- Wall of the round pan under a 2 t melting furnace. It holds the refractory floor, and passes the body's weight to two feet.
- Datum: the crucible's axis and the wall's lower edge.
- Inside: a 15 mm floor plate, cut to fit, lies flush with the lower edge. Refractory is cast on it and struck off level at 250 mm height. Eight radial ribs and, behind each foot, a shelf back the wall.
- Outside: eight posts, 140 mm wide, stand against it from 68 mm upward, with their faces 690 mm from the axis.
- Each foot has two upright gussets that meet the wall from 35 to 215 mm height, and bears on a pedestal 850 mm from the axis.
- Load: 7.75 t × 9.81 / 2 = 38 kN on each foot.
- An M10 earth stud leaves radially at 35 mm height, 44° to the left of the rear.
- 60 a year.

- The wall is 10 mm S235 plate, cut to a strip, rolled to 1380 mm outside and closed with one welded seam. For 60 a year, rolling needs no die of its own.
- The outside diameter puts the wall against the posts' faces, so they can be welded on directly.
- It is 250 mm high, so its upper rim is the level to which the refractory is struck off.
- Beside a foot's two gussets the wall carries 38 kN / (2 × 180 × 10 mm) = 11 MPa in shear. The foot also pushes its gussets' upper ends inward, since the pedestal lies 160 mm outside the wall. The ribs and shelf take that push, so the wall needs no thicker plate there.
- The only opening is an 11 mm hole for the earth stud. It is drilled after rolling, so that it stays round and in place.

CAD program (FreeCAD, mm):

```python
"""Pan shell."""

import math
import FreeCAD as App
import Part
from FreeCAD import Vector

METRIC = {4: (7, 2.8, 3.2, 0.7, 4.5), 5: (8, 3.5, 4.7, 0.8, 5.5), 6: (10, 4, 5.2, 1, 6.6), 8: (13, 5.3, 6.8, 1.25, 9),
          10: (16, 6.4, 8.4, 1.5, 11), 12: (18, 7.5, 10.8, 1.75, 13.5), 16: (24, 10, 14.8, 2, 18), 20: (30, 12.5, 18, 2.5, 22), 24: (36, 15, 21.5, 3, 26)}
PAN_R = 690
PAN_T = 10
PAN_Z = 450
FLOOR_Z = 700
PROBE_ANGLE = -44
PROBE_Z = 485


def polar(radius, angle, z=0):
    return Vector(radius * math.sin(math.radians(angle)), -radius * math.cos(math.radians(angle)), z)


def clear(thread):
    return METRIC[thread][4]


size = (2 * PAN_R, PAN_T)
length = FLOOR_Z - PAN_Z
holes = [(polar(1, PROBE_ANGLE), PROBE_Z - PAN_Z, clear(10))]

outside, wall = size
tube = Part.makeCylinder(outside / 2, length)
tube = tube.cut(Part.makeCylinder(outside / 2 - wall, length))
for way, z, d in holes:
    tube = tube.cut(Part.makeCylinder(d / 2, outside, Vector(0, 0, z), way))

result = tube
Part.show(result)
```
